- Lower housing of a micro servo: encloses motor, potentiometer and board, and anchors the lead. 50,000 a year.
- Datum: centre of the underside, z up, +x toward the lead.
- Cover: flat underside at z = 17.0, outline 26.4 x 12.0 mm.
- Four 1.2 mm thread-forming screws come from above at x ±12.0, y ±4.75, down to z = 13.3.
- Gear deck: 24.9 x 10.5 mm, notched to 1.25 mm radius round the screws, underside at z = 15.2. It pushes sideways with up to 20 N.
- Under the deck: motor cradle 9.7 mm wide down to z = 12.7; board 21.8 x 9.0 mm, underside at z = 2.4, on a foam pad 2.0 mm thick when free.
- Lead relief: soft neck 4.6 wide, 2.4 high, 1.1 long, centred at z = 6.5. The deck's tongue comes down on it to z = 7.525.
- Pocket outside: 27 x 12.6 mm, free to z = -2. Dry to humid air.

This is a deep cup with many small interfaces, so I mould it in PA6, which fills thin walls and takes thread-forming screws.

Everything opens upward, so the mould needs no side core. The outside tapers 1° and the room below the deck 0.8°. At the seam the case is 26.4 x 12.0 mm, which leaves 0.3 mm a side in the pocket.

Walls are about 1 mm. Above z = 15.2 they step back to 0.65 mm, and the ledge this leaves carries the deck. A 0.3 mm chamfer leads the deck in. The floor is 1.0 mm thick, so the pad is squeezed from 2.0 to 1.4 mm and steadies the board.

The lead slot runs up to the rim and flares 1° a side, so the relief drops in with its lead attached. Its bottom lies at z = 5.475, which leaves 2.05 mm under the tongue for a 2.4 mm neck.

Corner posts have 0.95 mm pilot holes, 4.5 mm deep. The screws bite over 3.7 mm.

The model, in CadQuery:

```python
"""Case."""

import math
import cadquery as cq

LENGTH, WIDTH = 26.4, 12.0
SEAM_Z = 17.0
CASE_DRAFT = 1.0
CASE_CORNER = 1.0
BASE_R = 0.65
SEAM_CHAMFER = 0.1
SCREW_X, SCREW_Y = 12.0, 4.75
CASE_WALL, RIM_WALL, FLOOR_T, ROOM_DRAFT = 1.0, 0.65, 1.0, 0.8
INSIDE_R = 0.3
CASE_POST_R = 1.15
PILOT_D = 0.95
PILOT_DEPTH = 4.5
SNUG = 0.05
LEAD_IN = 0.3
DECK_Z = 15.2
LEAD_Z = 6.5
RELIEF_NECK = (4.6, 2.4)
RELIEF_SQUEEZE = 0.35  # the slot is this much lower than the neck, so that the relief grips the lead
SLOT_Z = LEAD_Z - (RELIEF_NECK[1] - RELIEF_SQUEEZE) / 2
SCREW_SPOTS = [(sx * SCREW_X, sy * SCREW_Y) for sx in (-1, 1) for sy in (-1, 1)]


def level(z):
    return cq.Workplane("XY", origin=(0, 0, z))


def room_outline(inset, post_r):
    """The case's plan, set in from its outside and scalloped round the four screw posts."""
    return (
        cq.Sketch()
        .rect(LENGTH - 2 * inset, WIDTH - 2 * inset)
        .push(SCREW_SPOTS)
        .circle(post_r, mode="s")
        .reset()
        .clean()
        .vertices()
        .fillet(2 * INSIDE_R)
        .reset()
    )


def room(inset, post_r, mouth_z, floor_z):
    """A drafted hollow of that plan, rounded into its floor."""
    return (
        level(mouth_z)
        .placeSketch(room_outline(inset, post_r))
        .extrude(floor_z - mouth_z, taper=ROOM_DRAFT)
        .faces("<Z")
        .edges()
        .fillet(INSIDE_R)
    )


def slot_outline(bottom_z):
    """The lead slot seen along x; it widens toward the rim."""
    half = RELIEF_NECK[0] / 2
    low, high = (half + (z - SLOT_Z) * math.tan(math.radians(CASE_DRAFT)) for z in (bottom_z, SEAM_Z))
    return cq.Sketch().polygon(
        [(-low, bottom_z), (low, bottom_z), (high, SEAM_Z), (-high, SEAM_Z), (-low, bottom_z)]
    )


def case_body():
    """The lower case's drafted outside."""
    outline = cq.Sketch().rect(LENGTH, WIDTH).vertices().fillet(CASE_CORNER).reset()
    return level(SEAM_Z).placeSketch(outline).extrude(-SEAM_Z, taper=CASE_DRAFT)


case = (
    case_body()
    .faces("<Z").edges().fillet(BASE_R)
    .faces(">Z").edges().chamfer(SEAM_CHAMFER)
)

# Seat of the deck, and the room under its ledge
case = case.cut(
    level(SEAM_Z).placeSketch(room_outline(RIM_WALL, CASE_POST_R)).extrude(DECK_Z - SEAM_Z)
)
case = case.newObject(case.faces(">Z").val().innerWires()).edges().chamfer(LEAD_IN)
case = case.cut(room(CASE_WALL, CASE_POST_R + SNUG, DECK_Z, FLOOR_T))

# Slot for the strain relief
case = case.cut(
    cq.Workplane("YZ", origin=(LENGTH / 2 - 2, 0, 0)).placeSketch(slot_outline(SLOT_Z)).extrude(3)
)

# Pilot holes of the thread-forming screws
case = (
    case.copyWorkplane(level(SEAM_Z))
    .pushPoints(SCREW_SPOTS)
    .cskHole(PILOT_D, PILOT_D + 2 * 0.15, 90, depth=PILOT_DEPTH)
)

result = case
```
